A spring contact that joins one blade of an RJ45 plug to a circuit board. Datum in mm: x from the blade's middle, y from the port's face, z from the port's floor.

- The seated plug's nose stops at y 8.7. Its blade presses the contact down from above; 1.0 to 1.6 N is wanted, for 750 matings.
- The front end runs in a groove 0.6 wide that starts at y 2.2 and is open below the floor. Neighbours are at 1.02 pitch.
- The tail is soldered in a 0.85 hole at x 1.02, y 16.5. The board is 1.6 thick, with its top at z -0.95.
- On the board, a plastic carrier 1.4 high holds the contact in a slot 1.1 wide.
- The neighbour from x 1.02 crosses over to x 0 near y 10.3, with its underside at z 2.05. The two must not touch.
- 0.5 A; 1,000 V test between contacts; indoors.
- 72 per panel: 1,440,000 a year.

Repeated bending and 0.5 A call for a spring alloy that conducts: phosphor bronze, 0.5 thick, gold plated for the 750 wipes. The arm is 0.46 wide, which leaves 0.56 to a parallel neighbour. Where it slants across, it carries about 2.5 A/mm2.

From a riser at the board, the arm runs forward and down at 10 degrees to a knee at y 6, then more steeply to a tip 0.7 below the floor, so that an entering plug rides onto it. I estimate 1.2 to 1.3 N on the blade, still to be tested.

To reach its hole, the arm steps 1.02 sideways around y 10.3. There it also dips about 1 mm, which keeps it about 1 mm below the neighbour that crosses over it. Toward the riser, where bending is greatest, it widens to 0.62.

The stem has barbs 0.1 proud on each side for the carrier, and a pointed tail 0.45 wide. A progressive die makes it, with inner bend radii of two thicknesses.

The part in CadQuery (millimetres):

```python
"""Upper near contact."""

from math import radians, tan
import cadquery as cq

ROW_PITCH = 19.5
TOP, BOTTOM = 1, -1
GANG_H = 15.7
FLOOR = -3.2
PLAY = 0.1
BARB, BARB_L = 0.1, 0.8  # what the stem bites into the carrier on each side, and the barb's height over the board
PIN_PITCH, PIN_W, PIN_T, PIN_R = 1.02, 0.46, 0.5, 1
NEAR, MIDDLE, FAR = 0, 1, 2
PIN_TIP, TIP_W, TIP_L, KNEE_Y, ARM_RISE = (2.6, -0.7), 0.25, 0.6, 6, 10
KNEE_Z = {TOP: (1.05, 1.2, 1.55), BOTTOM: (1.2, 1.35, 1.55)}
RISER_Y, CROSS_Y, CROSS_L = (16.5, 17.65, 18.8), {TOP: 10.3, BOTTOM: 10.8}, 1.8  # so placed that one board suits both rows
DIP = [(2.7, 0), (0, 1.3), (-1.6, 0)]  # behind the crossing, and under the arm's line
ARM_W, ARM_Y, ROOT_W, ROOT_L = (0.62, 0.68, 0.62), 15, (0.62, 0.68, 0.85), (1.2, 0.3)  # wider toward the riser
STEM_W = 1.1
STEM_H = 1.6
TAIL_W = 0.45
TAIL_OUT = 0.8
BOARD_T = 1.6
BOARD_Z = 4
BOARD_TOP = BOARD_Z + BOARD_T


def slope(degrees):
    return tan(radians(degrees))


def section(line, thickness):
    """The section of a sheet that is bent along a middle line."""
    points = [cq.Vector(p[0], p[1], 0) for p in line]
    ways = [(b - a).normalized() for a, b in zip(points, points[1:])]

    # the ends of the straight stretches, each with its direction
    stations = [(points[0], ways[0])]
    for point, corner, before, after in zip(points[1:-1], line[1:-1], ways, ways[1:]):
        reach = (corner[2] + thickness / 2) * tan(before.getAngle(after) / 2)
        stations += [(point - before * reach, before), (point + after * reach, after)]
    stations.append((points[-1], ways[-1]))

    left = [(p.x - w.y * thickness / 2, p.y + w.x * thickness / 2) for p, w in stations]
    right = [(p.x + w.y * thickness / 2, p.y - w.x * thickness / 2) for p, w in stations]
    outline = left + right[::-1]
    sketch = cq.Workplane("YZ").moveTo(*outline[0])
    for i, point in enumerate(outline[1:], 1):
        if i % 2 or i == len(left):
            sketch = sketch.lineTo(*point)
        else:
            sketch = sketch.tangentArcPoint(point, relative=False)
    return sketch.close()


def crossing(side, rank):
    """How far a contact steps aside on its way to the riser."""
    return side * (MIDDLE - rank) * PIN_PITCH


def over_board(side, height):
    """A height over the board as z from the port's floor. The upper row's board lies under its contacts, the lower row's over them."""
    return side * (BOARD_TOP + height - ROW_PITCH / 2) - FLOOR


def contact_line(side, rank):
    """Riser, arm and tip, as the contact stands with no plug in. The near rank dips under the far one where they cross."""
    def on_arm(y, lower=0):
        return y, KNEE_Z[side][rank] + (y - KNEE_Y) * slope(ARM_RISE) - lower, PIN_R
    dip = [on_arm(CROSS_Y[side] + y, lower) for y, lower in DIP] if rank == NEAR else []
    return [(RISER_Y[rank], over_board(side, STEM_H)), on_arm(RISER_Y[rank]), *dip, on_arm(KNEE_Y), PIN_TIP]


def arm_plan(side, rank):
    """The arm from above, from its tip to the riser: y, the x of its middle, and its width."""
    x, riser, cross = crossing(side, rank), RISER_Y[rank], CROSS_Y[side] - CROSS_L / 2
    return [(PIN_TIP[0] - PLAY, 0, TIP_W), (PIN_TIP[0] + TIP_L, 0, PIN_W), (cross, 0, PIN_W), (cross + CROSS_L, x, PIN_W), (ARM_Y, x, ARM_W[rank]),
            (riser - ROOT_L[0], x, ARM_W[rank]), (riser - ROOT_L[1], x, ROOT_W[rank]), (riser + PIN_T, x, ROOT_W[rank])]


def stem_corners():
    """The right edge of a contact's solder tail and barbed stem as (x, height over the board)."""
    end, side = -BOARD_T - TAIL_OUT, STEM_W / 2
    return [(TIP_W / 2, end), (TAIL_W / 2, end + TIP_L), (TAIL_W / 2, 0), (side + BARB, BARB_L), (side, BARB_L), (side, STEM_H)]


def make_contact(side, rank):
    """x from the plug's blade, y from the housing's face, z from the port's floor."""
    plan, stem = arm_plan(side, rank), stem_corners() + [(-x, h) for x, h in stem_corners()[::-1]]
    arm = (
        cq.Workplane("XY")
        .polyline([(x + w / 2, y) for y, x, w in plan] + [(x - w / 2, y) for y, x, w in plan[::-1]])
        .close()
        .extrude(GANG_H, both=True)
    )
    tail = (
        cq.Workplane("XZ", origin=(0, RISER_Y[rank], 0))
        .polyline([(crossing(side, rank) + x, over_board(side, h)) for x, h in stem])
        .close()
        .extrude(PIN_T / 2, both=True)
    )
    return (
        section(contact_line(side, rank), PIN_T)
        .extrude(2 * PIN_PITCH, both=True)
        .intersect(arm)
        .union(tail)
    )


result = make_contact(TOP, NEAR)
```
